A toothed wheel on the crankshaft's nose drives both camshafts of a model engine at half speed. The camshaft wheels have 30 teeth for a 3 mm pitch round-tooth belt, 6 wide.

Measure from the shaft's shoulder, x outward. The belt runs from x = 4.3 to 10.3. The shoulder is 8 across; the nose is 6, with a flat 2.2 from its axis. A pulley hub closes the space at x = 13. The camshaft wheels have flanges on the engine's side of the belt only, so this wheel must stop it on the other side.

For timing, the builder needs a mark that points away from the flat, toward a pointer 9.9 below the axis. With the mark there, a belt tooth must lie midway between the camshafts, which are 110 above the crank's axis and 15.5 to either side. The belt's back runs on a 20 mm idler, 24 above the crank's axis and 11 to the left, seen from the nose's end.

A jam puts 0.12 N m on it; in normal use it runs dry, below 80 rpm. Quantity: 30,000 a year.

Half speed against 30 teeth means 15 teeth, with a pitch diameter of 14.3. That leaves 2.3 between tooth root and bore. Acetal suits dry running against a belt and moulds cleanly.

The wheel is 12.8 long in a space of 13, so shoulder and hub hold it with 0.2 of end play and it needs no screw. The bore narrows from 6.35 to 6.1 along the pull, has a matching flat, and slides on by hand. In a jam, 120 N mm at about 1.4 from the middle of the flat is some 90 N. On half the flat, 2 × 12.8, that averages 3.5 MPa. The draft raises it at the outer end, but acetal bears about 60 and the shaft's ABS about 40.

The teeth are 7.8 long for the 6 mm belt. One flange of 18.3 stands at the outer end, and a plain collar of 10 fills the space to the shoulder. With a single flange, the tool parts between teeth and flange and needs no slide.

A half-round notch in the flange's rim, opposite the flat, is the timing mark.

The model, in CadQuery:

```python
"""Crank sprocket. z runs outward along the shaft; z = 0 lies 4 outward of the shoulder."""

import math
import cadquery as cq

DRAFT = 0.6


def polar(r, angle, about=(0, 0)):
    return about[0] + r * math.cos(math.radians(angle)), about[1] + r * math.sin(math.radians(angle))


CRANK_Z = 94
NOSE = 6
NOSE_FLAT = 2.2
SHOULDER_X = 118
CAM_Y = 15.5
CAM_Z = 204
BELT_PITCH = 3
BELT_W = 6
BELT_BACK = 0.8
BELT_LAND = 0.38
CRANK_TEETH = 15
CAM_TEETH = 30
SPROCKET_X = 122
IDLER = (-11, 118)
IDLER_D = 20
GROOVE_R, GROOVE_DEEP, GROOVE_MOUTH = 0.92, 1.28, 2.2  # for HTD 3M teeth
HUB_X = 131

CRANK_R, CAM_R = (teeth * BELT_PITCH / math.tau for teeth in (CRANK_TEETH, CAM_TEETH))
WHEELS = [(-CAM_Y, CAM_Z, CAM_R), (*IDLER, -IDLER_D / 2 - BELT_BACK), (0, CRANK_Z, CRANK_R), (CAM_Y, CAM_Z, CAM_R)]


def lowest_tooth(wheels):
    """The angle on the crank of the belt's lowest tooth; one tooth lies midway between the cams."""
    runs = list(zip(wheels[-1:] + wheels, wheels))
    normals = [math.degrees(math.atan2(b[1] - a[1], b[0] - a[0]) - math.acos((a[2] - b[2]) / math.dist(a[:2], b[:2]))) for a, b in runs]
    straights = [math.dist(polar(a[2], normal, a), polar(b[2], normal, b)) for (a, b), normal in zip(runs, normals)]
    arcs = [
        b[2] * math.radians((leave - normal) % math.copysign(360, b[2]))
        for b, normal, leave in zip(wheels, normals, normals[1:] + normals)
    ]
    length = sum(straights) + sum(arcs)
    pitch = length / round(length / BELT_PITCH)
    # along the belt from midway between the cams to the bottom of the crank wheel
    bottom = sum(straights[:3]) - CAM_Y + sum(arcs[:2]) + CRANK_R * math.radians((270 - normals[2]) % 360)
    return -90 + math.degrees((round(bottom / pitch) * pitch - bottom) / CRANK_R)


def sprocket_teeth(teeth, z0, z1, first=0, taper=0):
    """A toothed wheel from z0 to z1, narrowing toward z1 while its grooves widen."""
    r = teeth * BELT_PITCH / math.tau - BELT_LAND
    wheel = cq.Workplane("XY", origin=(0, 0, z0)).circle(r).extrude(z1 - z0, taper=taper)
    mouth = (
        cq.Workplane("XY", origin=(r, 0, z0))
        .polyline([(-0.7, -0.8), (0, -GROOVE_MOUTH / 2), (0, GROOVE_MOUTH / 2), (-0.7, 0.8)])
        .close()
        .extrude(z1 - z0, taper=-taper)
    )
    groove = (
        cq.Workplane("XY", origin=(r + GROOVE_R - GROOVE_DEEP, 0, z0))
        .circle(GROOVE_R)
        .extrude(z1 - z0, taper=-taper)
        .union(mouth)
    )
    for k in range(teeth):
        wheel = wheel.cut(groove.rotate((0, 0, 0), (0, 0, 1), first + k * 360 / teeth))
    return wheel


sprocket = sprocket_teeth(CRANK_TEETH, BELT_W + 0.6, -1.2, lowest_tooth(WHEELS), DRAFT)

flange = (
    cq.Workplane("XY", origin=(0, 0, BELT_W + 0.6))
    .circle(CRANK_R + 2)
    .extrude(HUB_X - SPROCKET_X - 0.2 - (BELT_W + 0.6), taper=DRAFT)
)
collar = (
    cq.Workplane("XY", origin=(0, 0, -1.2))
    .circle(10 / 2)
    .extrude(SHOULDER_X - SPROCKET_X + 1.2, taper=DRAFT)
)

# bore for the crank nose, with its flat at +y
bore_plane = cq.Workplane("XY", origin=(0, 0, SHOULDER_X - SPROCKET_X))
bore = (
    bore_plane.circle((NOSE + 0.35) / 2)
    .extrude(HUB_X - SHOULDER_X, taper=DRAFT)
    .intersect(
        bore_plane.center(0, NOSE_FLAT + 0.18 - 5)
        .rect(10, 10)
        .extrude(HUB_X - SHOULDER_X, taper=DRAFT)
    )
)

notch = (
    cq.Workplane("XY", origin=(0, -CRANK_R - 2, BELT_W + 0.6))
    .circle(2 / 2)
    .extrude(HUB_X - SPROCKET_X - (BELT_W + 0.6))
)  # timing notch

result = sprocket.union(flange).union(collar).cut(bore).cut(notch)
```
